Design the bearing for the ends of the steel links that curl a robot hand's fingers. A link is 1.0 mm thick, with a 2.80 mm hole in a round eye 4 mm across. It swings by up to about 90° on a hardened pin of 2.00 to 2.01 mm, and often stands still for minutes under a pull of up to 310 N.

Link and pin sit in a slot 2.0 mm wide. Five of a hand's eighteen pins end inside the slot: they keep their full diameter for 1.6 mm from the wall beside the link, then a chamfer begins. The link has to stay beside one wall of the slot, 0.05 mm off it, because a 0.6 mm sensor lead runs along the other. Don't reach beyond the eye's edge. Grease is applied at assembly and never renewed; the air is dry. There are nine links in a hand with two eyes each, so we need 3,600 a year.

Slow rocking and long standing loads suit a plain bush, and phosphor bronze runs well on a hardened pin with little grease. It is small and round, so it is turned, reamed and parted off in one chucking.

The link alone would give 1 mm of bearing. I add a 0.9 mm flange, which fills the slot but for 0.05 mm at each wall. It keeps the link at its side and brings the bearing to 1.9 mm: 310 / (2 x 1.9) = 82 MPa on average. The five short pins fill only 1.55 mm of it: 310 / (2 x 1.55) = 100 MPa. Nor is the load even. The link pulls in its own plane, 0.5 mm from the bearing's end and 0.45 mm off its middle, so the pressure is highest at that end and fades out over 3 x 0.5 = 1.5 mm: 2 x 310 / (2 x 1.5) = 207 MPa at its peak, on either kind of pin. Hard-drawn phosphor bronze yields at about 400 MPa and bears this; soft bar might not, so the bush is turned from hard-drawn bar. The flange is only 3.3 mm across, inside the eye's 4 mm, so the lead can pass.

The spigot is 2.82 mm for a press fit in the 2.80 hole, with a 0.15 mm chamfer to start it. Pressing closes the bore by 0.010 to 0.014 mm, so I ream it to 2.07. About 0.05 mm of play is left on the pin.

CAD program (FreeCAD, mm):

```python
"""Eye bush."""

import FreeCAD as App
import Part
from FreeCAD import Vector

SLOT_W = 2
PIN_BORE = 2.07
BUSH_GRIP = 0.02
BUSH_LEAD = 0.15
LINK_T = 1
EYE_D = 2.8
LINK_PLAY = 0.05
EYE_FLANGE = (3.3, SLOT_W - LINK_T - 2 * LINK_PLAY)  # keeps the link at one wall of the slot, and leaves a lane for the sensor's lead


def flanged_bush(seat, bore, length, flange, thick):
    """Its seat begins at z = 0."""
    bush = Part.makeCylinder((seat + BUSH_GRIP) / 2, length)
    top = [e for e in bush.Edges if abs(e.BoundBox.ZMin - length) < 1e-4]
    bush = bush.makeChamfer(BUSH_LEAD * min(length, 2), top)
    bush = bush.fuse(Part.makeCylinder(flange / 2, thick, Vector(0, 0, -thick))).removeSplitter()
    return bush.cut(Part.makeCylinder(bore / 2, 4 * length, Vector(0, 0, -2 * length)))


result = flanged_bush(EYE_D, PIN_BORE, LINK_T, *EYE_FLANGE)
Part.show(result)
```
